The lid on top of a robot arm's plastic tower, over the elbow motor. The tower is two halves that close from the sides and grip the lid's rim in a groove.

Origin: elbow axis at the groove's floor; x outward along the arm, z up; mm.

- Groove: 1.9 high; outline with round ends of radius 37.3 about x 0 and −34.25. The lip above it leaves an opening of radius 36.1.
- It is level up to x −10, then falls 10° outward, blended at R60.
- Each half has a springy tongue under the lid at x −30: 1.4 thick, root at y ±37.3, end at ±23.3, with a window 4 x 4 that begins 2 from the end. The lid must catch there, and let go at a firm sideways pull.
- Motor: 38 across about the axis, edge rounded R2, top at z −5.6.
- 1,000 a year.

Room decides the shape. Near x 17, where the roof has already fallen, the motor's top is only 0.8 under a plate of 1.8. So there are no ribs: the lid is a plain plate, and the groove all round it gives the stiffness. PC-ABS, injection moulded, matches a tower that hands will touch.

The outline has a radius of 37.1, 0.2 inside the groove, and 1.0 of it lies under the lip. The thickness leaves 0.1 of play.

Below sit two ramps, 3.4 wide, one for each window. They rise at 20° on the outer side, so that a half slides on easily, and fall at 50° on the inner side, so that a pull frees it. Their height of 0.8 strains the tongue by about 1.5 x 1.4 x 0.8 / 12² = 1.2 %, which the plastic should stand; the pull needed is still to be tested.

The part in FreeCAD (millimetres):

```python
"""Arm roof. Drawn from the shoulder axis and the arm's underside: the brief's origin lies at x 200, z 138.6."""

import math
import FreeCAD as App
import Part
from FreeCAD import Vector

LINK = 200
WALL = 2.2
SLOPE = 10  # degrees by which the roof falls toward the nose
ARM_R, ARM_BEAM, ARM_TOP, ARM_FOOT, ARM_KNEE = 39.5, 31, 141.5, 95, 190
TOWER_STEP = 6
TOWER_LEAN = 8.8
KNEE_R = 60
TOWER_FLARE = [(0, 0), (4, 7), (9, 13), (17, 17.5), (27, 19.7)]  # rise and run of a tower's foot
ROOF_PLATE = 1.8
ROOF_PLAY = 0.1
ROOF_LIP = (1.2, 1)
TONGUE, TONGUE_BACK, TONGUE_BAR, TONGUE_WINDOW, RAMP_H = (8, 14), 20, 2, 4, 0.8
TAN_SLOPE = math.tan(math.radians(SLOPE))
SIDES = (1, -1)


def stadium(x0, x1, r, z):
    """A bar with round ends of radius r about x0 and x1, at height z."""
    return Part.Face(Part.Wire([
        Part.LineSegment(Vector(x0, -r, z), Vector(x1, -r, z)).toShape(),
        Part.Arc(Vector(x1, -r, z), Vector(x1 + r, 0, z), Vector(x1, r, z)).toShape(),
        Part.LineSegment(Vector(x1, r, z), Vector(x0, r, z)).toShape(),
        Part.Arc(Vector(x0, r, z), Vector(x0 - r, 0, z), Vector(x0, -r, z)).toShape(),
    ]))


def roof_line(top, knee, deep=200, x0=-60, x1=260, y=0):
    """Side profile of a band under a tower's roof, which is level up to the knee and then falls toward the nose."""
    slope = math.radians(SLOPE)
    start = knee - KNEE_R * math.tan(slope / 2)

    def on_knee(angle):
        return Vector(start + KNEE_R * math.sin(angle), y, top - KNEE_R * (1 - math.cos(angle)))

    rear = Vector(x0, y, top)
    bend = [on_knee(0), on_knee(slope / 2), on_knee(slope)]
    nose = Vector(x1, y, top - (x1 - knee) * TAN_SLOPE)
    down = Vector(0, 0, -deep)
    return Part.Face(Part.Wire([
        Part.LineSegment(rear, bend[0]).toShape(),
        Part.Arc(*bend).toShape(),
        Part.LineSegment(bend[2], nose).toShape(),
        Part.LineSegment(nose, nose + down).toShape(),
        Part.LineSegment(nose + down, bend[2] + down).toShape(),
        Part.Arc(*[p + down for p in reversed(bend)]).toShape(),
        Part.LineSegment(bend[0] + down, rear + down).toShape(),
        Part.LineSegment(rear + down, rear).toShape(),
    ]))


ARM_SKIN = (ARM_R, ARM_BEAM, ARM_TOP, ARM_FOOT, ARM_KNEE)
TAN_LEAN = math.tan(math.radians(TOWER_LEAN))
LEDGE_DROP = ROOF_LIP[1] + ROOF_PLAY + ROOF_PLATE  # from a tower's top to the ledge that its roof lies on


def roof_slab(skin, inset, drop, thickness):
    """A layer under a tower's top, inset from its sides."""
    radius, beam, top, foot, knee = skin
    rise, run = TOWER_FLARE[-1]
    rear = foot + run + (top - LEDGE_DROP - beam - TOWER_STEP - rise) * TAN_LEAN
    slab = stadium(rear + radius, LINK, radius - inset, beam).extrude(Vector(0, 0, top + 5 - beam))
    band = roof_line(top - drop, knee, thickness, y=-60).extrude(Vector(0, 120, 0))
    return slab.common(band)


def tongue_tip(skin, side):
    """The middle of a tongue's free end on its upper face; y points to its root."""
    radius, _, top, _, knee = skin
    return App.Placement(
        Vector(knee - TONGUE_BACK, side * (radius - WALL - TONGUE[1]), top - LEDGE_DROP),
        App.Rotation(Vector(0, 0, 1), 90 - 90 * side),
    )


skin = ARM_SKIN

crest = TONGUE_BAR + ROOF_PLAY + RAMP_H / math.tan(math.radians(50))
half = TONGUE_WINDOW / 2 - 0.3
points = [(TONGUE_BAR + ROOF_PLAY, 0), (crest, -RAMP_H), (crest + RAMP_H / math.tan(math.radians(20)), 0)]
profile = Part.makePolygon([Vector(-half, y, z) for y, z in points + points[:1]])
ramp = Part.Face(profile).extrude(Vector(2 * half, 0, 0))

roof = roof_slab(skin, WALL + 2 * ROOF_PLAY, LEDGE_DROP - ROOF_PLATE, ROOF_PLATE)
roof = roof.multiFuse([ramp.transformed(tongue_tip(skin, s).toMatrix()) for s in SIDES]).removeSplitter()

result = roof
Part.show(result)
```
